A guarded machine cabinet has four upright posts. This rail joins two of them across the width, at several heights, and carries what is hung between them.

- Posts: 30 × 30 mm slotted profile, inner faces 1,090 mm apart. Their slots are 8.2 mm wide between 2.1 mm thick lips, and 16.5 mm wide behind them. On the rail's axis a 6.5 mm hole runs through each post for a key.
- Panels and panes lie flat across posts and rails, so the outer faces must be flush.
- Panels, a control plate and hinges are fixed anywhere along it, with M5 nuts made for 8 mm slots.
- Worst load: 12 kg spread along the length; sag at most 2 mm.
- It must conduct to the posts for earthing.
- Dry indoor use. 60 a year.

The rail has to be flush with 30 mm posts and take M5 slot nuts anywhere, so I use the same 30 × 30 mm slotted profile in 6063-T6 aluminium. It is sawn to 1,090 mm, the distance between the posts.

Both ends are tapped M8, 24 mm deep, in the profile's core. A screw head sits behind the post's slot lips and is tightened with a key through the post's 6.5 mm hole. No bracket takes up room in the corners, and a toothed washer under the head can make the earth contact.

The section has a second moment of about 37,000 mm⁴. Under 12 kg spread evenly the sag is 5 × 118 × 1,090³ / (384 × 70,000 × 37,000) = 0.8 mm, well under the 2 mm allowed. Nothing is drilled along the length, because the slots take every fixing.

CAD program (build123d, mm):

```python
"""Long rail."""

from types import SimpleNamespace as Sizes
from build123d import *

TAP_DRILL = {3: 2.5, 4: 3.3, 5: 4.2, 6: 5, 8: 6.8}
PROFILE = Sizes(size=30, corner=2, slot=8.2, lip=2.1, room=16.5, straight=4.7, depth=9, floor=8, key_hole=6.5, thread=24, foot_thread=26)
POST_X = 560
INNER_X = POST_X - PROFILE.size / 2
LEFT = (-1, 0, 0)
RIGHT = (1, 0, 0)
LOW = (Align.CENTER, Align.CENTER, Align.MIN)
CUT = Mode.SUBTRACT


def facing(at, way, across=None):
    """A place whose z axis points that way."""
    return Plane(origin=at, z_dir=way, x_dir=across).location


def pair(distance):
    return (-distance / 2, distance / 2)


def rect(u, v, radius=0, mode=Mode.ADD):
    """A rectangle between limits, in the open sketch."""
    with Locations((sum(u) / 2, sum(v) / 2)):
        if radius:
            RectangleRounded(abs(u[1] - u[0]), abs(v[1] - v[0]), radius, mode=mode)
        else:
            Rectangle(abs(u[1] - u[0]), abs(v[1] - v[0]), mode=mode)


def circles(points, d):
    """Round holes in the open sketch."""
    with Locations(*points):
        Circle(d / 2, mode=CUT)


def drill(points, way, d, depth, lead_in=0):
    with Locations(*[facing(p, way) for p in points]):
        Cylinder(d / 2, depth, align=LOW, mode=CUT)
        if lead_in:
            Cone(d / 2 + lead_in, d / 2, lead_in, align=LOW, mode=CUT)


def slotted_profile(plane, drops=(0,)):
    """drops: how far each of its cores lies under the origin."""
    p, face = PROFILE, PROFILE.size / 2
    flank = [(face, p.slot / 2), (face - p.lip, p.slot / 2), (face - p.lip, p.room / 2), (face - p.straight, p.room / 2), (face - p.depth, p.floor / 2)]
    slots = [(drop, angle) for drop in drops for angle in (0, 180)] + [(0, 90), (drops[-1], 270)]
    with BuildSketch(plane) as section:
        rect(pair(p.size), (-face - drops[-1], face), p.corner)
        with Locations(*[Pos(0, -drop) * Rot(0, 0, angle) for drop, angle in slots]):
            Polygon(*flank, *[(u, -v) for u, v in flank[::-1]], align=None, mode=CUT)
        circles([(0, -drop) for drop in drops], TAP_DRILL[8])
        for drop in drops[1:]:
            with Locations((0, face - drop)):
                RectangleRounded(p.size - 2 * p.lip, p.size - p.room - 2 * p.lip, 1, mode=CUT)
    return section.sketch


drops = (0,)

with BuildPart() as rail:
    extrude(slotted_profile(Plane.YZ, drops), amount=INNER_X, both=True)
    drill([(-INNER_X, 0, -drop) for drop in drops], RIGHT, 8, PROFILE.thread)
    drill([(INNER_X, 0, -drop) for drop in drops], LEFT, 8, PROFILE.thread)

result = rail.part
```
